We need the cap that the user presses to start and stop the robot. It sits on a latching switch and shows in the top panel. Measure up from the shoulder of the switch's plunger. Above that shoulder stands a 3.0 mm square stem, 2.8 mm high. The panel has a round hole of 12.9 mm, whose wall runs from 8.3 to 11.7 mm, the panel's face. Below the panel a drive belt runs past the stem on both sides, between 5.55 and 6.75 mm; its nearer strand is 4.2 mm from the stem's axis. The stroke is 2.0 mm and takes about 3 N, often from a finger that lands off centre. Released, the cap should stand slightly proud, and it must not jam in the hole. It goes on by hand pressure in assembly and has to stay on without glue. Dry indoor use; 200,000 a year.

A finger off centre tips the cap, so the panel's hole has to guide it. I make the cap 12.0 mm across, with 0.45 mm of room all round, and give it a skirt from 9.1 mm up, inside the hole's wall. The top is at 12.2 mm, 0.5 mm proud when released and 1.5 mm below the face at full stroke. The skirt's foot is then at 7.1 mm, 0.35 mm above the belt, or about 0.1 mm when the cap is tipped against the hole. That is too little, as the belt can ride 0.15 mm higher in its pulleys' grooves and a push off centre may then graze it. The skirt must start 0.5 mm higher, at 9.6 mm: that leaves about 0.6 mm over the belt when tipped, and still 2.1 mm of the cap inside the hole when released.

It is moulded in ABS. A central column, 5.7 mm across at its foot, reaches down to the plunger's shoulder and takes the push there. Its 3.1 mm square socket clears the stem, and four small ribs each bite 0.15 mm into a flat. The ribs crush to suit the stem, so the fit holds without a tight tolerance. The column passes between the belt's strands with 1.2 mm to spare. It is cored above the socket to avoid a solid 6 mm under the visible face. The wall left there is 1.8 mm, still more than the 1.3 to 1.5 mm of the face over it, so a faint sink ring may show: the first mouldings must be checked for it on the visible face. That face is dished 0.9 mm to centre the finger, with a fine ring groove in the dish.

CAD program (build123d, mm):

```python
"""Button. Heights are from the floor under the robot; the plunger's shoulder, the brief's datum, is at 26.3."""

from math import cos, radians, sin
from build123d import *

DRAFT, FINE = 1.0, 0.7
CRUSH, CRUSH_D = 0.15, 0.8  # how far a crush rib is drawn into what it grips, and its diameter
BUTTON_D = 12.0
BUTTON_Z = (35.4, 38.5)
BUTTON_RING = (6.6, 0.6, 0.3)  # a groove in its dish: diameter, width and depth


def polar(r, angle, about=(0, 0)):
    return about[0] + r * cos(radians(angle)), about[1] + r * sin(radians(angle))


BOARD_Z = 14.0
BOARD_T = 1.6
SWITCH_STEM = 3.0
SWITCH_Z = (10.7, 13.5)
BOARD_TOP_Z = BOARD_Z + BOARD_T
CUT = Mode.SUBTRACT


def disc(d, *places):
    with BuildSketch() as s:
        with Locations(*(places or [(0, 0)])):
            Circle(d / 2)
    return s.sketch


def pad(w, h, *places, r=0):
    with BuildSketch() as s:
        with Locations(*(places or [(0, 0)])):
            RectangleRounded(w, h, r) if r else Rectangle(w, h)
    return s.sketch


def figure(*corners):
    """A polygon; a third number rounds that corner."""
    with BuildSketch() as s:
        Polygon(*[c[:2] for c in corners], align=None)
        for c in corners:
            if len(c) > 2:
                fillet(s.vertices().sort_by_distance((*c[:2], 0))[0], c[2])
    return s.sketch


def prism(sketch, z0, z1, draft=DRAFT):
    """The sketch drawn from z0 to z1, narrowing toward z1 by the draft."""
    with BuildPart() as p:
        extrude(sketch, amount=abs(z1 - z0), dir=(0, 0, 1), taper=draft)
        if z1 < z0:
            mirror(about=Plane.XY, mode=Mode.REPLACE)
    return Pos(Z=z0) * p.part


def draw(sketch, z0, z1, draft=DRAFT, mode=Mode.ADD):
    add(prism(sketch, z0, z1, draft), mode=mode)


def gripping(section, flat, *angles):
    """A socket's section with crush ribs that reach into flats at that distance from its middle."""
    with BuildSketch() as s:
        add(section)
        add(disc(CRUSH_D, *[polar(flat - CRUSH + CRUSH_D / 2, a) for a in angles]), mode=CUT)
    return s.sketch


r, (skirt, top) = BUTTON_D / 2, BUTTON_Z
shoulder, tip = (BOARD_TOP_Z + z for z in SWITCH_Z)
depth, under = 0.9, top - 2.1
dish = ((r - 1.2) ** 2 + depth**2) / (2 * depth)
with BuildSketch() as section:
    add(figure((0, shoulder), (2.85, shoulder), (3.0, under), (r - 1.25, under), (r - 1.2, skirt), (r, skirt), (r - 0.06, top, 0.4), (0, top)))
    add(disc(2 * dish, (0, top - depth + dish)), mode=CUT)
    ring, half, floor = BUTTON_RING[0] / 2, BUTTON_RING[1] / 2, top - depth / 2 - BUTTON_RING[2]
    add(figure((ring - half, floor), (ring + half, floor), (ring + half + 0.1, top), (ring - half - 0.1, top)), mode=CUT)
with BuildPart() as p:
    revolve(Plane.XZ * section.sketch, Axis.Z)
    draw(gripping(pad(SWITCH_STEM + 0.1, SWITCH_STEM + 0.1), SWITCH_STEM / 2, 0, 90, 180, 270), shoulder, tip, 0, CUT)
    draw(disc(2.6), tip, under, FINE, CUT)

result = p.part
```
